- Hides the hole in the tiles round one wall connection of a bath mixer, and stays against the wall without glue.
- Neighbour: a pipe union with a G3/4 male thread (26.4 mm) from 2 to 26.4 mm in front of the nominal tile face. The real tile face may lie from 13 mm behind to 1.6 mm in front of nominal.
- A round nut, 32 mm across, begins 19 mm in front of the nominal face.
- The tile hole is up to 40 mm across, and its centre up to 10 mm off the union's axis.
- No load beyond cleaning. Splashes, soap and limescale; seen from close by.
- 40,000 pieces a year.

A 40 mm hole that lies 10 mm off centre needs 2 × (20 + 10) = 60 mm inside. I make the plate 65 mm square, which leaves 63.8 mm inside.

It carries nothing, so 0.6 mm sheet is enough: stainless steel 304, blanked, drawn, trimmed and pierced, then polished and plated. Drawing asks for round corners: 6 mm in plan, 3 mm along the front edge.

To follow the real tile face, the plate screws along the union. The die presses the edge of the hole into one turn of G3/4, starting and ending at a 4.5 mm notch, so it needs no separate threaded ring. The plate is 18 mm deep, 1 mm short of the nut at the nominal position. A dish 1.5 mm deep and 34.5 mm wide round the hole lets the nut sink in when the plate stands further forward.

CAD program (FreeCAD, mm):

```python
"""Cover plate."""

import math
import FreeCAD as App
import Part
from FreeCAD import Vector

G34 = (26.441, 1.814)
COVER, COVER_H, COVER_R, COVER_EDGE = 65, 18, 6, 3
DISH_D, DISH_FLOOR, DISH_H, DISH_R = 34.5, 31.5, 1.5, 1.5
DISH_Z = COVER_H - DISH_H
NOTCH_W, NOTCH_TO = 4.5, 14.8
TURN_D, TURN_ARC = 24.5, 348  # the hole's edge is pressed to one turn of G3/4, from notch to notch
TURN_RISE = G34[1] * TURN_ARC / 360
SHEET = 0.6


def circles(shape):
    """The shape's circular edges, from the smallest radius to the largest."""
    edges = [e for e in shape.Edges if isinstance(e.Curve, Part.Circle)]
    return sorted(edges, key=lambda e: e.Curve.Radius)


def cover_form(inset=0):
    """The cover plate's outside, or with inset its inside."""
    top, lean = COVER_H - inset, inset * math.tan(math.atan2(2 * DISH_H, DISH_D - DISH_FLOOR) / 2)
    dish = Part.makeCone(
        DISH_FLOOR / 2 + lean, DISH_D / 2 + lean, DISH_H, Vector(0, 0, top - DISH_H)
    )
    side = COVER - 2 * inset
    form = Part.makeBox(side, side, top, Vector(-side / 2, -side / 2, 0))
    upright = [e for e in form.Edges if abs(e.Vertexes[0].Z - e.Vertexes[-1].Z) > 1]
    form = form.makeFillet(COVER_R - inset, upright)
    upper = [e for e in form.Edges if all(abs(v.Z - top) < 1e-4 for v in e.Vertexes)]
    form = form.makeFillet(COVER_EDGE - inset, upper).cut(dish)
    # the dish's floor and rim are the two largest circles
    form = form.makeFillet(DISH_R + inset, [circles(form)[-2]])
    return form.makeFillet(DISH_R + SHEET - inset, [circles(form)[-1]])


def cover_lip():
    """The band round the hole that twists from the dish's floor to a turn of the union's G3/4."""
    arc = Part.makeCircle(NOTCH_TO, Vector(0, 0, TURN_RISE / 2), Vector(0, 0, 1), 0, TURN_ARC)
    turn = Part.makeHelix(G34[1], TURN_RISE, TURN_D / 2).Edges[0]
    band = Part.makeRuledSurface(arc, turn)
    band = band.rotated(Vector(0, 0, 0), Vector(0, 0, 1), -TURN_ARC / 2)
    return band.translated(Vector(0, 0, DISH_Z - TURN_RISE / 2))


lip = cover_lip().extrude(Vector(0, 0, -SHEET))

notch = Part.makeBox(NOTCH_TO, NOTCH_W, COVER_H, Vector(-NOTCH_TO, -NOTCH_W / 2, 0))

# the turn is drawn to the thread's major diameter only
hole = Part.makeCylinder(G34[0] / 2, COVER_H)
hole = hole.rotated(Vector(0, 0, 0), Vector(0, 0, 1), 180)  # its seam lies in the notch

cover = (
    cover_form()
    .cut(cover_form(SHEET))
    .cut(Part.makeCylinder(NOTCH_TO, COVER_H))
    .fuse(lip)
    .cut(notch)
    .cut(hole)
)

result = cover
Part.show(result)
```
